- The baking surface of an oven: it takes a 400 x 600 mm tray and is heated from below.
- Datum: chamber's left wall x = 0, floor z = 0, rear of the front sheet y = 0 (mm). Right wall x = 440, back y = 705.
- Its top is level with the mouth's lower edge, z = 34.
- Seal clips stick out to y = 3 behind the front sheet.
- An 8 mm heater lies at z = 16 over most of the floor. It enters the right wall at y = 319 and 379 with bushes 3.5 proud.
- A temperature bulb lies along the right wall at y = 469 to 589, z = 14, in a holder 7.6 proud. Its capillary's gland, at y = 434, is 10 proud.
- Load 100 N, spread by the tray. Up to 300 °C.
- The cook lifts it out to clean below. 2,000 a year.

A plate folded down on all four sides stands on the chamber floor by its own skirts and needs no fixings, so it lifts straight out. Two 25 mm finger holes near the front, 200 mm apart, are there for that.

I use 1.2 mm 430 stainless, laser-cut and press-braked. With 100 N spread by a tray it sags about 3 mm, and the heater's top is 12.8 mm below.

The plate is 434 x 698. It keeps 3 mm from the side walls and back, since it grows about 2 mm in length when hot, and 1 mm from the seal clips.

The right skirt is cut away from y = 289 to 599 to pass over heater bushes, gland and bulb. An 8 mm strip stays along the top, so that edge is still stiffened.

The part in FreeCAD (millimetres):

```python
"""Deck plate, in the whole oven's coordinates: the brief's datum is at (76, 51, 112)."""

import FreeCAD as App
import Part
from FreeCAD import Vector

SHEET = 1
LAP = 14
JAMB_L = 58
JAMB_R = 534
MID_X = (JAMB_L + JAMB_R) / 2
DOOR_T = 44
SEAL_GAP = 6
FRAME_Y = DOOR_T + SEAL_GAP
CHAMBER_W = 440
FLOOR_Z = 112
DECK_Z = 146
WALL_L, WALL_R = MID_X - CHAMBER_W / 2, MID_X + CHAMBER_W / 2
LINER_FRONT, LINER_REAR, CHAMBER_Y = FRAME_Y + SHEET, 770, 400
BACK_Y = LINER_REAR - LAP
SEAL_BARB = 3
DECK_T, SIDE_PLAY, FINGER_D, FINGER_PITCH, FINGER_Y = 1.2, 3, 25, 200, 77
HEATER_ENDS = 60
BULB_L = 120
BULBS = [(290, 335), (580, 126), (560, 335)]  # top heat, bottom heat, cut-out


def block(xs, ys, zs):
    """A box between two values on each axis."""
    return Part.makeBox(
        xs[1] - xs[0], ys[1] - ys[0], zs[1] - zs[0], Vector(xs[0], ys[0], zs[0])
    )


def rounded(axis, xs, ys, top, radius):
    """A block up from the floor, its top edges along the axis rounded."""
    body = block(xs, ys, (FLOOR_Z, top))
    edges = [
        e
        for e in body.Edges
        if e.BoundBox.ZMin > top - 0.01
        and abs(e.tangentAt(e.FirstParameter).dot(axis)) > 0.99
    ]
    return body.makeFillet(radius, edges)


left, right = WALL_L + SIDE_PLAY, WALL_R - SIDE_PLAY
front, rear, bend = LINER_FRONT + SEAL_BARB + 1, BACK_Y - SIDE_PLAY, 2 * DECK_T
X, Y = Vector(1, 0, 0), Vector(0, 1, 0)

# The deck with its left and right flanges
ys = (front + bend, rear - bend)
across = rounded(Y, (left, right), ys, DECK_Z, bend).cut(
    rounded(Y, (left + DECK_T, right - DECK_T), ys, DECK_Z - DECK_T, bend - DECK_T)
)

# The deck with its front and rear flanges
xs = (left + bend, right - bend)
along = rounded(X, xs, (front, rear), DECK_Z, bend).cut(
    rounded(X, xs, (front + DECK_T, rear - DECK_T), DECK_Z - DECK_T, bend - DECK_T)
)

notch = (CHAMBER_Y - HEATER_ENDS, BULBS[1][0] + BULB_L / 2 + 10)  # over the heater's ends and the bulb
deck = across.fuse(along).removeSplitter()
deck = deck.cut(block((right - DECK_T, right), notch, (FLOOR_Z, DECK_Z - 8)))
for x in (MID_X - FINGER_PITCH / 2, MID_X + FINGER_PITCH / 2):
    deck = deck.cut(Part.makeCylinder(FINGER_D / 2, 4, Vector(x, FINGER_Y, DECK_Z - 4)))  # to lift it out by

result = deck.removeSplitter()
Part.show(result)
```
